Three planets roll inside this fixed gear in a small robot joint. It also spaces the outer races of the bearings on either side. Depths are from the front bearing's rear face.
- Planets: 48 teeth, module 0.3, 20°, profile shift -0.3, 4 mm wide, depth 0.2 to 4.2, centres 9 mm off the axis. One planet turn against the carrier takes 4/9 of a turn of this gear.
- Front race: touch only outside 41.4 mm diameter.
- Rear race: front face at 4.4 mm; touch only outside 35 mm.
- Housing: 38 mm bore from depth 0.2; three round-ended pockets, 4.1 mm wide, their corners at the bore rounded to 2.15 mm, to radius 21.75, floor at 1.2, at 90, 210 and 330°.
- Load: 46 N a mesh, 2.25 N m in all. Thin the teeth no more than 0.007 mm.
- Greased for life. No internal tooth grinding is available.
- Needed: 2,000 a year.

The planets' ratio gives 48 x 9/4 = 108 teeth. As these cannot be ground after a quench, the gear stays in 42CrMo4 as sold, at 30 HRC. Its hollow flanks spread the contact, estimated at 350 MPa at peak. It is turned from tube, the lugs are milled and the teeth broached.

The outside is 37.96 mm, 0.04 under the housing's bore, so the planets can centre the gear before its retaining compound sets. About 2.5 mm of steel remains outside the tooth roots.

Three lugs, 4 mm wide, drop into the housing's pockets. If the bond on the seat let go, each would take 2,250 / (3 x 20) = 38 N. Their roots are rounded to 2.2 mm. The lugs' tips meet the front race outside 41.4 mm, and a raised land from 35 mm outward meets the rear one, so the gear spaces both without touching their inner parts.

CAD program (build123d, mm):

```python
"""Ring gear. The front bearing's rear face (depth 0) is at z = -8.4, and depth runs toward -z."""

from math import acos, cos, degrees, pi, radians, sin, tan
from build123d import *

FRONT_SEAM = -3
SEAM_BREAK = 0.15
LEAD = 0.3  # lead-in of seats and spigots
RING_PLAY = 0.04  # lets the ring gear centre itself on the planets before its retaining compound sets
SLOT_ANGLES = (90, 210, 330)
RING_SPIGOT = 0.4  # of the housing's front cover, which shuts in the front bearing's outer race
HOLE_BREAK = 0.2
OUTPUT_BEARING = (35, 44, 5)  # 6707
MODULE, PRESSURE_ANGLE = 0.3, 20  # of all gears
RING_TEETH = 108
SUN_SHIFT = 0.3
GEAR_W, GEAR_SIDE_GAP, GEAR_THINNING = 4, 0.2, 0.007
RING_GEAR_D, RING_GEAR_BORE = 38, 31.75
RING_LAND_D = 35  # the ring gear's rear land stays outside this, to touch the 6706's outer race only
LUG_W = 4
LUG_R = 21.7
LUG_T = 1
LUG_ROOT = 2.2
LUG_ANGLES = SLOT_ANGLES
LUG_RELIEF = 0.2  # the lugs' cutter runs out here
OUTER_RACE_D = 41.4  # shoulders stay outside this, to touch the 6707's outer race only
BEARING_FRONT = FRONT_SEAM - RING_SPIGOT
CAGE_FRONT = BEARING_FRONT - OUTPUT_BEARING[2]
GEAR_FRONT = CAGE_FRONT - GEAR_SIDE_GAP
GEAR_REAR = GEAR_FRONT - GEAR_W
CAGE_REAR = GEAR_REAR - GEAR_SIDE_GAP


def polar(radius, angle):
    return radius * cos(radians(angle)), radius * sin(radians(angle))


def section(*corners):
    """The half section of a turned piece as (radius, z), from corners (diameter, z) or (diameter, z, chamfer)."""
    plain = [Vector(corner[0] / 2, corner[1]) for corner in corners]
    points = []
    for k, (corner, at) in enumerate(zip(corners, plain)):
        sides = (plain[k - 1], plain[(k + 1) % len(plain)])
        points += [at + (side - at).normalized() * corner[2] for side in sides] if len(corner) > 2 else [at]
    return [(round(point.X, 4), round(point.Y, 4)) for point in points]


def upright(points):
    with BuildSketch(Plane.XZ) as sketch:
        Polygon(*points, align=None)
    return sketch.sketch


def level(z):
    return Plane.XY.offset(z)


def flank(teeth, shift, thinning, radius):
    """Half the angle that an involute tooth fills at a radius."""
    alpha = radians(PRESSURE_ANGLE)
    roll = acos(min(MODULE * teeth / 2 * cos(alpha) / radius, 1))
    return degrees((pi / 2 + 2 * shift * tan(alpha) - thinning / MODULE) / teeth + tan(alpha) - alpha - tan(roll) + roll)


def ring_teeth_outline():
    """The inner teeth of the ring gear; a tooth stands on x."""
    root, tip = MODULE * (RING_TEETH / 2 + 1.25 - SUN_SHIFT), RING_GEAR_BORE / 2
    side = [(r, flank(RING_TEETH, -SUN_SHIFT, -GEAR_THINNING, r)) for r in (tip, (tip + root) / 2, root)]
    gap = [(r, -half) for r, half in side] + side[::-1]
    return [polar(r, (k + 0.5) * 360 / RING_TEETH + half) for k in range(RING_TEETH) for r, half in gap]


def milled(shape, corner):
    """An outline with the round corners that an end mill leaves; a negative corner rounds the inner ones, as at the lugs' roots."""
    return offset(offset(shape, -corner, mode=Mode.PRIVATE), corner, mode=Mode.PRIVATE)


def ring_gear_head():
    """The ring gear's outline at the three lugs that key it in the housing."""
    with BuildSketch() as head:
        Circle(RING_GEAR_D / 2 - SEAM_BREAK)
        with PolarLocations(LUG_R - LUG_W, len(LUG_ANGLES), LUG_ANGLES[0]):
            SlotOverall(2 * LUG_W, LUG_W)
    return milled(head.sketch, -LUG_ROOT)


RING_GEAR = section(
    (RING_GEAR_BORE, GEAR_FRONT, HOLE_BREAK), (OUTER_RACE_D, GEAR_FRONT), (OUTER_RACE_D, CAGE_FRONT), (2 * LUG_R, CAGE_FRONT), (2 * LUG_R, GEAR_FRONT - LUG_T, LEAD),
    (RING_GEAR_D - RING_PLAY, GEAR_FRONT - LUG_T), (RING_GEAR_D - RING_PLAY, CAGE_REAR, LEAD), (RING_LAND_D, CAGE_REAR), (RING_LAND_D, GEAR_REAR), (RING_GEAR_BORE, GEAR_REAR, HOLE_BREAK))

with BuildPart() as gear:
    revolve(upright(RING_GEAR), Axis.Z)
    with BuildSketch(level(CAGE_FRONT)):
        Circle(LUG_R + 1)
        add(ring_gear_head(), mode=Mode.SUBTRACT)
    extrude(amount=GEAR_FRONT - LUG_T - LUG_RELIEF - CAGE_FRONT, mode=Mode.SUBTRACT)
    with BuildSketch(level(GEAR_FRONT)):
        Polygon(*ring_teeth_outline(), align=None)
    extrude(amount=-GEAR_W, mode=Mode.SUBTRACT)

result = gear.part
```
